Two upright channels, each 200 mm wide and 75 mm deep, need tying together at the top. Along the line through both, measured from the middle of a leather curtain that hangs between them, they cover -285 to -210 mm and 227 to 302 mm. On top, a welded tube 140 mm long, centred at -145 mm, carries a wire feed unit and its shelf, 26 kg in all, which lean out to the rear with about 60 N m, taken about the channels' middle. The curtain and its clamping strip, together 6 mm thick, hang on the front with three M5 × 16 screws, 85 mm apart. Twelve stands are made a year.

A flat plate over both channels ties them and gives the tube a seat. It is 587 × 200 mm, the outline of the pair, so it can be welded all round their ends.

The load hardly matters. On a plate 12 mm thick, 26 kg near one channel bend it to about 3 N/mm², and the 60 N m twist it to less than 7.

The thickness comes from the curtain. Its screws go into the plate's front edge, so that no extra rail is needed. An M5 thread in a 12 mm edge keeps 3.5 mm of steel on each side; in an 8 mm edge it would keep 1.5 mm. The holes are 16 mm deep, and the screws use 10 mm of that.

The plate is laser-cut from S235, which welds easily to the channels. The edge is then drilled and tapped in a jig.

CAD program (build123d, mm):

```python
"""Crown plate."""

from build123d import *

def grid(xs, ys):
    return [(x, y) for x in xs for y in ys]


def row(count, pitch, middle=0):
    return [middle + (k - (count - 1) / 2) * pitch for k in range(count)]


def both(size):
    return (-size, size)


CHANNEL = (200, 75, 8)
CHANNEL_X = (1045, 1482)
CROWN_T = 12
CURTAIN_X = 1255
CURTAIN_SCREW_X = row(3, 85)


def holes(d, points, face=Plane.XY, depth=None):
    """Through holes, or holes of that depth from the face."""
    with Locations(*[face.location * Pos(*point) for point in points]):
        Hole(d / 2, depth)


def span(xs, ys, radius=0, mode=Mode.ADD):
    with Locations((sum(xs) / 2, sum(ys) / 2)):
        if radius:
            RectangleRounded(abs(xs[1] - xs[0]), abs(ys[1] - ys[0]), radius, mode=mode)
        else:
            Rectangle(abs(xs[1] - xs[0]), abs(ys[1] - ys[0]), mode=mode)


def plate(xs, ys, t, radius=0):
    """A rectangular blank on z = 0."""
    with BuildPart() as blank:
        with BuildSketch():
            span(xs, ys, radius)
        extrude(amount=t)
    return blank.part


def front(y):
    """x, z; the normal is -y."""
    return Plane.XZ.offset(-y)


with BuildPart() as crown:
    add(plate((CHANNEL_X[0] - CHANNEL[1] - CURTAIN_X, CHANNEL_X[1] + CHANNEL[1] - CURTAIN_X), both(CHANNEL[0] / 2), CROWN_T))
    holes(5, grid(CURTAIN_SCREW_X, (CROWN_T / 2,)), front(-CHANNEL[0] / 2), 16)

result = crown.part
```
